The signal cable of a probe head lies in an open duct in the left side of its steel body. This part closes that duct and keeps the cable in place.

Positions are from the lower front corner of the body's flat side face, which is 70 mm long and, at the front, 26 mm high; from 57.5 mm along it rises further.
- The duct's opening reaches from 11 to 62 mm along and from 3 to 20 mm up.
- From it a channel, 4 mm wide and 4 mm deep, slants down at 30 degrees to the front edge, where its middle is 3.5 mm up.
- In that channel the cable wears a rubber sleeve of 4.2 mm diameter, which must be gripped.
- The rest of the face, up to 26 mm, is solid and can be drilled and tapped.
- The cable is soldered from this side, so the part has to come off for repair.
- It is wiped with alcohol, in rooms at 15 to 35 °C.
- 200 a year are needed.

A flat plate does all of this. Laid on the face, it closes the 4 mm channel over a 4.2 mm sleeve and squeezes the rubber by 0.2 mm, so no separate clamp is needed.

I cut it by laser from 1 mm stainless 304, which needs neither a tool nor plating. It covers the lower 26 mm of the face over its whole length of 70 mm, overlaps the duct by at least 3 mm, and has its corners rounded to 1 mm.

Four M2 screws in 2.4 mm holes make it removable. Three sit 3 mm from the edges at their corners. The fourth, at the lower front, would there break into the slanting channel, whose upper edge is about 7.5 mm up at that place. I therefore raise it to 10 mm, still close enough to the sleeve to hold the plate down on it.

The model, in build123d:

```python
"""Side cover. x runs to the rear and y up; the face's lower front corner is at x = -30, y = 19.
The outer side is at z = 0, and the side at z = 1 lies on the body."""

from build123d import *

DOWN = (0, 0, -1)
CUT = Mode.SUBTRACT
HANGS = (Align.CENTER, Align.CENTER, Align.MAX)
BASE_L, BASE_H = 60, 19
NOSE = -BASE_L / 2
BACK = 40
DECK = 45
COVER_T, COVER_SCREWS = 1, [(-27, 29), (-27, 42), (37, 22), (37, 42)]


def at(point, way):
    return Plane(point, z_dir=way).location


def holes(face, points, d, depth):
    with Locations(*[at(p, face) for p in points]):
        Cylinder(d / 2, depth, align=HANGS, mode=CUT)


def prism(plane, corners, height, mode=Mode.ADD):
    """Extrudes a polygon; a corner's third number is its radius."""
    with BuildSketch(plane) as outline:
        Polygon(*[c[:2] for c in corners], align=None)
        for u, v, radius in (c for c in corners if len(c) == 3):
            fillet(outline.vertices().sort_by_distance((u, v))[0], radius)
    extrude(outline.sketch, height, dir=plane.z_dir, mode=mode)


with BuildPart() as cover:
    prism(Plane.XY, [(NOSE, BASE_H, 1), (BACK, BASE_H, 1), (BACK, DECK, 1), (NOSE, DECK, 1)], COVER_T)
    holes(DOWN, COVER_SCREWS, 2.4, COVER_T)

result = cover.part
```
